- Closes the free end of a ball screw slide, guides the screw's end and takes the table's end stop.
- Datum: inner face x = 0, centre line y = 0, machine plate z = 0. It must not touch the machine plate.
- Screw bearing: 26 outside, 8 wide, axis at z = 36, flush with the inner face. It must slide lengthwise as the screw grows. The screw's end reaches 10 past the inner face.
- Base end: 92 wide, 11 thick (12 in the middle), M5 threads at y = ±12, ±36 and 5 mm dowel holes, 6.5 deep, at y = ±20, all at z = 6.
- Two buffers at y = ±34, z = 37, with plugs 16 across and 5 long; a 16.6 barb fills the last 2.3.
- An optional sheet cover lies at z = 58, on M5 screws at y = ±33.
- Stall load: 2.26 kN outward, through the buffers at about z = 41.
- 3,000 a year.

This is a flat piece with accurate holes, so it is milled from 6061-T6 bar, bored, reamed and anodised.

The thickness is 10, the same as the screw's end. The stall load bends the plate at its screw row by 2,260 × 35 = 79 N m. Counting only the 46 mm of width between counterbores and dowel holes, that is 103 MPa, well below the alloy's yield.

The bearing bore is a plain 26 H7 right through, with no shoulder, so the bearing can float. The four M5 heads sink into 5.5 deep counterbores. The dowels are pressed into this plate and slip into the base, so the plate comes back to the same place after service.

Each buffer seat is 15.9 across and 5 deep, with a 16.8 groove at the bottom for the barb. The lower edge stops at 0.3, clear of the machine plate. The top edge is at 58 with two M5 threads for the cover.

The model, in CadQuery:

```python
"""Far plate."""

import cadquery as cq

PITCH = {2: 0.4, 3: 0.5, 4: 0.7, 5: 0.8, 6: 1.0}
CLEARANCE = {3: 3.4, 4: 4.5, 5: 5.5}
COUNTERBORE = {3: 6, 4: 8, 5: 9}
RUN_OUT = 2.5  # pitches of tap drill under a blind thread
LEAD_IN = 0.5  # chamfer at the bearing bore and the buffer seats
EDGE = 0.4  # edge break
PIN_D = 5
PIN_PRESS_D = PIN_D - 0.02
WIDTH = 92
SEAT_Z = 11  # rail seats
AXIS_Z = 36  # ball screw
SIDES = (-1, 1)
BASE_H = SEAT_Z + 1  # the middle stands proud as a shoulder for the rails
END_SCREW_Z = BASE_H / 2
FAR_SCREWS = [(y, END_SCREW_Z) for y in (-36, -12, 12, 36)]
END_PINS = [(s * 20, END_SCREW_Z) for s in SIDES]
PLATE_T, PLATE_H, PLATE_CORNER, PLATE_EDGE = 10, 58, 5, 0.8
PLATE_LIFT = 0.3  # the plate stays clear of the machine plate
PLATE_CBORE_DEPTH = 5.5
TOP_HOLE_Y, TOP_THREAD = 33, 8  # M5 for an optional cover
BUMPER_Y = 34
BUMPER_Z = 37
BUMPER_SEAT_D, BUMPER_SEAT = 15.9, 5
BARB_D = 16.6
BARB_L = 2.3
BARB_GROOVE_D, BARB_GROOVE_W = BARB_D + 0.2, BARB_L + 0.2
FAR_BEARING = (10, 26, 8)  # 6000


def both_sides(half):
    """A whole outline from its +Y half."""
    return half + [(-y, z) for y, z in reversed(half)]


PLATE_OUTLINE = both_sides([(WIDTH / 2, PLATE_LIFT), (WIDTH / 2, PLATE_H - PLATE_CORNER), (WIDTH / 2 - PLATE_CORNER, PLATE_H)])
BUMPERS = [(s * BUMPER_Y, BUMPER_Z) for s in SIDES]
TOP_HOLES = [(0, s * TOP_HOLE_Y) for s in SIDES]

# The inner face lies at x = 0
inner = cq.Workplane("YZ")
groove = cq.Workplane("YZ", origin=(BARB_GROOVE_W - BUMPER_SEAT, 0, 0))
outer = cq.Workplane(cq.Plane(origin=(-PLATE_T, 0, 0), xDir=(0, -1, 0), normal=(-1, 0, 0)))
top = cq.Workplane("XY", origin=(-PLATE_T / 2, 0, PLATE_H))

plate = (
    inner.polyline(PLATE_OUTLINE).close().extrude(-PLATE_T)
    .faces("|X").edges("not <Z").chamfer(PLATE_EDGE)
)

# Buffer seats and bearing bore, with chamfered mouths
plate = (
    plate.copyWorkplane(inner)
    .pushPoints(BUMPERS).hole(BUMPER_SEAT_D, BUMPER_SEAT)
    .pushPoints([(0, AXIS_Z)]).hole(FAR_BEARING[1], PLATE_T)  # H7 for the 6000 bearing, which floats in it
    .faces(">X").edges("%CIRCLE").chamfer(LEAD_IN)
    .copyWorkplane(groove)
    .pushPoints(BUMPERS).hole(BARB_GROOVE_D, BARB_GROOVE_W)
)

# Pins, cover threads and screws
plate = (
    plate.copyWorkplane(inner)
    .pushPoints(END_PINS).cskHole(PIN_PRESS_D, PIN_PRESS_D + 2 * EDGE, 90, PLATE_T)
    .copyWorkplane(top)
    .pushPoints(TOP_HOLES).cskHole(5, 5 + EDGE, 90, TOP_THREAD)
    .pushPoints(TOP_HOLES).hole(5 - PITCH[5], TOP_THREAD + RUN_OUT * PITCH[5])
    .copyWorkplane(outer)
    .pushPoints(FAR_SCREWS).cboreHole(CLEARANCE[5], COUNTERBORE[5], PLATE_CBORE_DEPTH, PLATE_T)
)

result = plate
```
